Background: a shielded cage passes through a metal panel, and the long edges of its mouth must make electrical contact with the panel outside and with a sliding module inside.

Datum: middle of the cage's 0.25 mm sheet; x from the centreline, y from its front edge, in mm.

- Panel edge: 0.42 outside the sheet's outer face, within 0.05; panel 0.8 to 2.6 thick.
- Module: 0 to 0.3 from the sheet's inner face, entering along y.
- The sheet is 19.15 wide over its rounded corners and flat for 18.15. It has two holes, 1 x 0.5, at x ±4.35, y 0.575, and six slots, 1.6 wide at 2.9 pitch, from y 6.3 to 8.
- No gap between panel contacts over 3 mm.
- Another part begins at y 8.3.
- It must grip the edge without solder and survive repeated module changes.
- 400,000 a year, two per cage.

Only a very thin spring can work in a 0.42 mm space, so this is phosphor bronze foil, 0.05 mm, spring temper (yield 690 MPa), nickel plated. A fine progressive die slots it, arches it and folds it, leaving the fold a little open, since the barbs stand 0.19 mm proud. Once over the sheet's edge, the fold is clinched shut, as modelled, and its two lanced barbs lock in the holes.

Outside are seven fingers parted by 0.55 mm slots, well under the 3 mm limit. They arch 0.81 mm high, so the panel squeezes them by about 0.38. Their narrow, turned-up tips slide on the sheet and end at y 7.

Inside are six leaves, each placed behind a gap between fingers. They stand 0.53 mm in, more than the module's 0.3 of play, so they always touch it. Their main bends have a 5 mm radius: pressed flat, the foil sees 110,000 × 0.05/(2 × 5) = 550 MPa and springs back. The leaves end in tongues 1.3 wide that lie in the slots, where an entering module cannot catch them.

The model, in CadQuery:

```python
"""Wide EMI spring."""

import math

import cadquery as cq

T = 0.25  # thickness of the cage's sheet
CORNER = 0.15
FOIL, FINGER_GAP, FINGER_R, TIP_W, TONGUE_W = 0.05, 0.55, 0.35, 1, 1.3
HEM = [(90, 2 * FOIL), T - 4 * FOIL, (90, 2 * FOIL)]
FINGER = [0.6, (25, 4), 0.1, (-58, 3.6), 0.1, (68, 0.8), 0.1]  # the wide root rolls down onto the cage as the panel squeezes it
LEAF = [0.96, (-15, 5), 0.55, (27, 5), 2.35, (-12, 1), 0.1]  # radii of 100 x the foil, so that it can lie flat and spring back
FINGER_END, LEAF_END = 6.1, 6.2  # where they narrow to their tips
DART_W = 0.8
DART_LONG = 0.45
DART_ROOT = 0.8
DART_RISE = 25
WIDE_PITCH = 2.9
WIDE_TIP = 8.5
WIDE = {"width": 18, "gaps": [(i - 2.5) * WIDE_PITCH for i in range(6)],
        "tips": [-WIDE_TIP, *[i * WIDE_PITCH for i in range(-2, 3)], WIDE_TIP],
        "inner": 6 * WIDE_PITCH - FINGER_GAP, "inner gaps": [i * WIDE_PITCH for i in range(-2, 3)],
        "tongues": [(i - 2.5) * WIDE_PITCH for i in range(6)], "darts": [-1.5 * WIDE_PITCH, 1.5 * WIDE_PITCH]}
SINK_Y = 8.3


def middle_line(start, heading, steps, t):
    """The middle line of bent sheet: its start, then the middle and end of each step, as (y, z, heading)."""
    y, z = start
    way = math.radians(heading)
    line = [(y, z, way)]
    for step in steps:
        for _ in range(2):
            if isinstance(step, tuple):
                turn = math.radians(step[0] / 2)
                r = math.copysign(step[1] + t / 2, turn)
                y += r * (math.sin(way + turn) - math.sin(way))
                z -= r * (math.cos(way + turn) - math.cos(way))
                way += turn
            else:
                y += step / 2 * math.cos(way)
                z += step / 2 * math.sin(way)
            line.append((y, z, way))
    return line


def bent_sheet(start, heading, steps, t, width):
    """Bent sheet, drawn about its middle line and extruded across its width."""
    line = middle_line(start, heading, steps, t)
    left = [(y - t / 2 * math.sin(a), z + t / 2 * math.cos(a)) for y, z, a in line]
    right = [(y + t / 2 * math.sin(a), z - t / 2 * math.cos(a)) for y, z, a in line]
    outline = cq.Workplane("YZ").moveTo(*left[0])
    for i, step in enumerate(steps):
        if isinstance(step, tuple):
            outline = outline.threePointArc(left[2 * i + 1], left[2 * i + 2])
        else:
            outline = outline.lineTo(*left[2 * i + 2])
    outline = outline.lineTo(*right[-1])
    for i, step in reversed(list(enumerate(steps))):
        if isinstance(step, tuple):
            outline = outline.threePointArc(right[2 * i + 1], right[2 * i])
        else:
            outline = outline.lineTo(*right[2 * i])
    return outline.close().extrude(width / 2, both=True)


def comb(width, gaps, tips, tip_w, root, shoulder, end):
    """A row of fingers that narrow to tips, from y = 0."""
    slots = (
        cq.Workplane("XY")
        .pushPoints([(x, (root + end) / 2) for x in gaps])
        .rect(FINGER_GAP, end - root)
        .extrude(2, both=True)
        .edges("|Z")
        .fillet(CORNER)
    )
    narrow = (
        cq.Workplane("XY")
        .pushPoints([(x, (shoulder - FINGER_R + end) / 2) for x in tips])
        .rect(tip_w, end - shoulder + FINGER_R)
        .extrude(2, both=True)
    )
    return (
        cq.Workplane("XY")
        .center(0, shoulder / 2)
        .rect(width, shoulder)
        .extrude(2, both=True)
        .cut(slots)
        .edges("|Z")
        .edges(">Y")
        .fillet(FINGER_R)
        .union(narrow)
    )


row = WIDE

spring = bent_sheet((0, (T + FOIL) / 2), 180, HEM, FOIL, row["width"])
for z, steps, outline in (
        (1, FINGER, comb(row["width"], row["gaps"], row["tips"], TIP_W, FINGER[0], FINGER_END, SINK_Y)),
        (-1, LEAF, comb(row["inner"], row["inner gaps"], row["tongues"], TONGUE_W, LEAF[0], LEAF_END, SINK_Y))):
    sheet = bent_sheet((0, z * (T + FOIL) / 2), 0, steps, FOIL, row["width"])
    spring = spring.union(sheet.intersect(outline))

dart = (
    cq.Workplane("XY")
    .box(DART_W, DART_LONG, FOIL, centered=(True, False, True))
    .translate((0, -DART_LONG, 0))
)
raised = dart.rotate((0, 0, 0), (1, 0, 0), -DART_RISE)
for x in row["darts"]:
    at = (x, DART_ROOT, -(T + FOIL) / 2)
    spring = spring.cut(dart.translate(at)).union(raised.translate(at))

result = spring
```
